This piece locates the battery of a cleaning robot on its flat steel chassis plate.

- Battery: 330 mm across the machine, 175 along it, 215 high, 19 kg, with a flat base.
- It slides in and out sideways, over the left end, so nothing may stand in its way there.
- Separate clamps press on both 330-apart end faces and on the top. They need the end faces free down to the base.
- When a van brakes at 1 g the battery pushes along the machine with 186 N.
- The piece stays on the chassis for life. Splashes of water and detergent are possible.
- Quantity: 300 a year.

The clamps hold the ends and the top, so this piece only has to stop the battery moving along the machine and guide it as it slides. A shallow channel, open at both ends, does both.

I bend it from 1.52 mm S235, which welds to the chassis and is coated with it. It is 180 mm wide inside, 5 more than the battery, so the pack slides without jamming and its square lower edges clear the bends. The lips stand 18 mm high. If 186 N acts right at a lip's tip, the bending stress is 186 × 18 / (326 × 1.52² / 6) = 27 N/mm², so thin sheet is enough.

The channel is 326 mm long, 2 short of the battery at each end, which keeps the end faces free for the clamps. A 260 × 115 mm window in the floor saves about 0.35 kg and leaves a rim over 30 mm wide for the battery to rest on.

CAD program (build123d, mm):

```python
"""Battery tray."""

from build123d import *

HEAVY, PLATE, SHEET, THIN = 6.35, 4.76, 3.04, 1.52  # sheet metal gauges
BEND_RADIUS = {HEAVY: 7, PLATE: 5, SHEET: 4, THIN: 2}
Z = Vector(0, 0, 1)
BATTERY_SIZE = (330, 175, 215)


def outline(points, plane=Plane.XY):
    """A polygon of (u, v) or (u, v, corner radius)."""
    turn = sum(a[0] * b[1] - a[1] * b[0] for a, b in zip(points, [*points[1:], points[0]]))
    with BuildSketch(mode=Mode.PRIVATE) as sketch:
        Polygon(*[p[:2] for p in (points if turn > 0 else points[::-1])], align=None)
        for u, v, radius in (p for p in points if len(p) > 2 and p[2]):
            fillet(sketch.vertices().sort_by_distance((u, v, 0))[0], radius)
    return plane * sketch.sketch


def oblong(place, wide, high, radius=0):
    with BuildSketch(mode=Mode.PRIVATE) as sketch:
        if 2 * radius >= min(wide, high):
            SlotOverall(max(wide, high), min(wide, high), rotation=0 if wide > high else 90) if wide != high else Circle(wide / 2)
        else:
            RectangleRounded(wide, high, radius) if radius else Rectangle(wide, high)
    return place * sketch.sketch


def both(points):
    """An outline that is symmetric in u, from its right half."""
    return [*points, *[(-p[0], *p[1:]) for p in points[::-1] if p[0]]]


def window(place, wide, high, radius, deep=8):
    extrude(oblong(place, wide, high, radius), deep, both=True, mode=Mode.SUBTRACT)


def bent(points, thick, plane=Plane.XY, radius=None):
    """The section of a bent strip whose middle runs through the points."""
    radius = radius or BEND_RADIUS[thick]
    points = [Vector(*p) for p in points]
    ways = [(b - a).normalized() for a, b in zip(points, points[1:])]
    left, right = [], []
    for point, before, after in zip(points, [ways[0], *ways], [*ways, ways[-1]]):
        mitre, turn = Z.cross(before + after) * (thick / 2 / (1 + before.dot(after))), before.cross(after).Z
        for s, edge in ((1, left), (-1, right)):
            corner = point + mitre * s
            edge.append((corner.X, corner.Y, (abs(turn) > 1e-9) * (radius + thick * (turn * s < 0))))
    return outline(left + right[::-1], plane)


def fold(points, thick, plane, low, high, radius=None):
    extrude(bent(points, thick, plane.offset(min(low, high)), radius), abs(high - low), dir=plane.z_dir)


def channel(wide, thick, web, tip, plane, low, high):
    """A U of this outer width, with the outside of its web at web and its legs' tips at tip."""
    middle = web + thick / 2 * (1 if tip > web else -1)
    fold(both([((wide - thick) / 2, tip), ((wide - thick) / 2, middle)]), thick, plane, low, high)


wide, long, _ = BATTERY_SIZE
with BuildPart() as tray:
    channel(long + 2 * THIN + 5, THIN, -THIN, 18, Plane.YZ, 2 - wide / 2, wide / 2 - 2)
    window(Pos(), wide - 70, long - 60, 15)

result = tray.part
```
